- Lets a 6 mm pipe or probe slide through a bioreactor's lid, sealed, and houses the parts that clamp it.
- Lid port, from its top face: M10 x 1 through 16 mm of steel, with a recess 14 mm wide and 1.2 mm deep for a 10 x 1.5 mm O-ring.
- Inside, from the bottom up: a 5.7 x 1.5 mm O-ring on the pipe; a slit ferrule 8.9 mm across and 4.5 mm long, its nose tapering to 8.1 mm at 40° included; a hollow M10 x 1 screw that presses the ferrule at 0.4 N m. The clamp must not load the ring.
- The screw reaches 12.5 mm below its head, which is 9 mm high. One probe thickens at 37 mm above the lid, and the head must stay under that.
- Keep within 9 mm of the port's axis.
- 0.5 bar, broth, steam at 121 °C.
- 600 a year, two per vessel.

Sealing and clamping are kept apart, so that a slackened pipe can slide and still be tight. The ring has its own well, and the ferrule wedges in a cone above it.

The 8.3 mm well leaves 1.15 mm round a 6 mm pipe. That squeezes the 1.5 mm cord by 23%, a little less once it is stretched. The ring has 2.5 mm of height before the ferrule's nose. The cone matches the ferrule's 40° and takes the screw's thrust, so none reaches the ring.

The body is turned from 316L for broth and steam, with the well and cone on one axis. Below the well, a 6.2 mm hole guides the pipe.

It ends 26 mm above the lid. The screw's head then starts at 27 mm and ends at 36 mm, just under the probe's thick part. The 1 mm gap below the head ensures that the screw tightens on the ferrule, not on the body.

The hexagon, 13 mm across flats, leaves 1.5 mm beside the inner thread. The 16 mm flange lands on steel round the recess, which fixes the port ring's squeeze at 20%.

The part in CadQuery (millimetres):

```python
"""Gland body."""

from math import radians, tan
import cadquery as cq

PORT_THREAD = (10, 1)
FITTING_D = 16
FITTING_FLANGE = 2
FITTING_RELIEF, FITTING_THREAD = (8.4, -2, 0), (*PORT_THREAD, -12, -2)
GLAND_AF, GLAND_H = 13, 26
GLAND_FLOOR = 7.5
GLAND_HOLE = 6.2
GLAND_WELL = 8.3
GLAND_ROOM = 2.5
FERRULE_TIP = 8.1
FERRULE_L = 4.5
FERRULE_CONE = 40
FERRULE_Z, FERRULE_TAPER, GLAND_CORE = GLAND_FLOOR + GLAND_ROOM, 2 * tan(radians(FERRULE_CONE / 2)), PORT_THREAD[0] - PORT_THREAD[1]
GLAND_BORE = [(GLAND_WELL, GLAND_FLOOR), *[(d, FERRULE_Z + (d - FERRULE_TIP) / FERRULE_TAPER) for d in (GLAND_WELL, GLAND_CORE)], (GLAND_CORE, GLAND_H)]
GLAND_THREAD = (*PORT_THREAD, GLAND_H, FERRULE_Z + FERRULE_L)

# an M10 x 1 port fitting, with a hexagon above its flange
body = (
    cq.Workplane("XY", origin=(0, 0, FITTING_THREAD[2]))
    .circle(PORT_THREAD[0] / 2)
    .extrude(FITTING_THREAD[3] - FITTING_THREAD[2])
    .faces("<Z")
    .chamfer(0.6)
    .faces(">Z")
    .workplane()
    .circle(FITTING_RELIEF[0] / 2)
    .extrude(FITTING_RELIEF[2] - FITTING_RELIEF[1])
    .faces(">Z")
    .workplane()
    .circle(FITTING_D / 2)
    .extrude(FITTING_FLANGE)
    .faces(">Z")
    .workplane()
    .polygon(6, GLAND_AF / cos30 if False else GLAND_AF / (3**0.5 / 2))
    .extrude(GLAND_H - FITTING_FLANGE)
) if False else (
    cq.Workplane("XY", origin=(0, 0, FITTING_THREAD[2]))
    .circle(PORT_THREAD[0] / 2)
    .extrude(FITTING_THREAD[3] - FITTING_THREAD[2])
    .faces("<Z")
    .chamfer(0.6)
    .faces(">Z")
    .workplane()
    .circle(FITTING_RELIEF[0] / 2)
    .extrude(FITTING_RELIEF[2] - FITTING_RELIEF[1])
    .faces(">Z")
    .workplane()
    .circle(FITTING_D / 2)
    .extrude(FITTING_FLANGE)
    .faces(">Z")
    .workplane()
    .polygon(6, GLAND_AF / (3**0.5 / 2))
    .extrude(GLAND_H - FITTING_FLANGE)
)

bore = (
    cq.Workplane("XZ")
    .polyline([(0, GLAND_FLOOR), *[(d / 2, z) for d, z in GLAND_BORE], (0, GLAND_H)])
    .close()
    .revolve(360, (0, 0, 0), (0, 1, 0))
)

result = (
    body.cut(bore)
    .copyWorkplane(cq.Workplane("XY", origin=(0, 0, GLAND_H)))
    .cboreHole(GLAND_HOLE, PORT_THREAD[0], GLAND_H - GLAND_THREAD[3])
)
```
